The front and back halves of a plastic mannequin torso meet along each flank with a gap of 0.6 mm, and the thin edges wander in and out. We want a small link across the seam, two per side, so 1,600 a year for 400 figures.

At each place there is an M5 thread in a rubber nut on either side of the seam. The nuts' rims are 14 mm across and stand 1.5 mm proud of the plastic; your part sits on them. From one rim to the other the flank turns by 16 degrees, and each thread is 18 mm from the corner where the two rim planes meet. A rain jacket is pulled over it, so keep it low. It only has to hold the edges level while people dress and carry the figure.

A strip of 1.5 mm aluminium 5052 is stiff enough to keep two plastic edges in line, doesn't rust under a wet jacket and bends without cracking. It is laser-cut, then bent once by 16 degrees, so each leg lies flat on its nut's rim and the screws don't pull the flank out of shape. The inside radius is 1.5 mm, equal to the thickness.

The holes are 5.5 mm for M5, 18 mm from the bend on each leg. The strap is 60 mm long and 20 mm wide. That leaves 12 mm from each hole's centre to the end and covers the whole 14 mm rim. Above the rims it adds only its own thickness and a screw head under the jacket. Its four corners stand at least 1.5 mm off the plastic, where square ones would catch the jacket and scratch a hand. So they are rounded to a 5 mm radius in the laser cutting, and the edges are deburred; the rims stay covered.

With both legs alike, one strap serves all four places.

The model, in build123d:

```python
"""Seam strap. Its back leg lies along -X; its front leg is bent down."""

from build123d import *

CLEAR = {3: 3.4, 4: 4.5, 5: 5.5, 6: 6.6, 8: 9}
SEAM_STRAP = (60, 20, 1.5)
SEAM_PITCH = 36
SEAM_BEND = 16
SEAM_CORNER = 5  # cut by the laser; all edges are deburred


def strap_seat(side):
    """The underside of a seam strap at its front or back screw."""
    return Rot(0, side * SEAM_BEND / 2, 0) * Pos(side * SEAM_PITCH / 2, 0, 0)


length, width, thick = SEAM_STRAP
with BuildPart() as part:
    with BuildSketch(Plane.XZ):
        with BuildLine():
            FilletPolyline((-length / 2, 0), (0, 0), Vector(length / 2, 0).rotate(Axis.Z, -SEAM_BEND), radius=thick)
            offset(amount=thick, side=Side.LEFT)
        make_face()
    extrude(amount=width / 2, both=True)
    # Only the edges at the four corners are as long as the sheet is thick.
    fillet(part.edges().filter_by(lambda edge: abs(edge.length - thick) < 0.01), SEAM_CORNER)
    with Locations(*[Rot(0, SEAM_BEND / 2, 0) * strap_seat(side) for side in (1, -1)]):
        Hole(CLEAR[5] / 2)

result = part.part
```
